Behind a robot's wrist drive the housing is open so that its plugs can be reached. Close it with a removable cap. All heights are from the wrist's pitch axis, measured backwards.

The housing is 90 mm across and ends at 58 mm. From there a spigot 84 mm across runs on to 68 mm, with a 74 mm opening and an M3 thread on each of two opposite sides, at 63 mm. A foam gasket on the spigot's end is 3 mm thick and should be squeezed to 2.

The wrist swings between two cheeks 100 mm apart, which the threads face, and over a crosspiece that comes to 127 mm from the pitch axis. Nothing may touch. The cap carries no load apart from knocks, and must keep out dust and splashes. 60 a year, painted to match the arm.

Sixty light covers a year won't pay for a mould, so this is sintered in PA12 and painted.

It is a cup that slides over the spigot with 0.6 mm of play and continues the housing's 90 mm diameter. The side is 2.7 mm thick and the end 2.5 mm. An inner ledge stops 2 mm from the spigot's end, which sets the foam's squeeze.

The cap ends 122.5 mm behind the axis. With a square corner it would sweep √(45² + 122.5²) = 130.5 mm and strike the crosspiece. A 22 mm radius brings that down to 125.1 mm, 1.9 mm clear.

The two M3 screws are countersunk, since they face the cheeks only 5 mm away. One side has a low rib, 12 mm wide and 2.5 mm high, which faces away from the cheeks. Behind the ledge the inside tapers back to the wall.

CAD program (CadQuery, mm):

```python
"""Tail cap. z = 0 is the wrist's pitch axis and z runs forwards, so the brief's heights are negative here. The cheeks lie at -y and +y."""

import cadquery as cq

CLEAR = {3: 3.4, 4: 4.5, 5: 5.5, 6: 6.6, 8: 9, 16: 17.5}
FOAM_FITTED = 2
COVER_WALL = 2.5
BODY_D = 90
BODY_END = -58
TAIL_ROOM = 74
TAIL_SPIGOT = (84, 10)
TAIL_END, TAIL_EDGE = -122.5, 22
TAIL_RIB = (12, 44, 2.5)  # width, length and height

TAIL_SCREW_Z = BODY_END - TAIL_SPIGOT[1] / 2

inner, ledge = TAIL_SPIGOT[0] + 0.6, BODY_END - TAIL_SPIGOT[1] - FOAM_FITTED
inner_edge = TAIL_EDGE - COVER_WALL
cap = (
    cq.Workplane("XZ")
    .moveTo(inner / 2, BODY_END)
    .lineTo(BODY_D / 2, BODY_END)
    .lineTo(BODY_D / 2, TAIL_END + TAIL_EDGE)
    .tangentArcPoint((BODY_D / 2 - TAIL_EDGE, TAIL_END), relative=False)
    .lineTo(0, TAIL_END)
    .lineTo(0, TAIL_END + COVER_WALL)
    .lineTo(inner / 2 - inner_edge, TAIL_END + COVER_WALL)
    .tangentArcPoint((inner / 2, TAIL_END + COVER_WALL + inner_edge), relative=False)
    .lineTo(inner / 2, ledge - 6)
    .lineTo(TAIL_ROOM / 2, ledge - 1.5)
    .lineTo(TAIL_ROOM / 2, ledge)
    .lineTo(inner / 2, ledge)
    .close()
    .revolve(360, (0, 0, 0), (0, 1, 0))
)

# rib along one side
rib = (
    cq.Workplane("YZ", origin=(-BODY_D / 2 + 1, 0, BODY_END - 1 - TAIL_RIB[1] / 2))
    .rect(*TAIL_RIB[:2])
    .extrude(-1 - TAIL_RIB[2])
    .edges("|X")
    .fillet(2)
    .faces("<X")
    .edges()
    .fillet(1.5)
)
cap = cap.union(rib)

# countersunk screw holes, drilled from 1 mm outside the body
for plane, y in (("ZX", BODY_D / 2 + 1), ("XZ", -BODY_D / 2 - 1)):
    cap = cap.copyWorkplane(cq.Workplane(plane, origin=(0, y, TAIL_SCREW_Z))).cskHole(CLEAR[3], 6.9 + 2, 90, depth=4 + 1)

result = cap
```
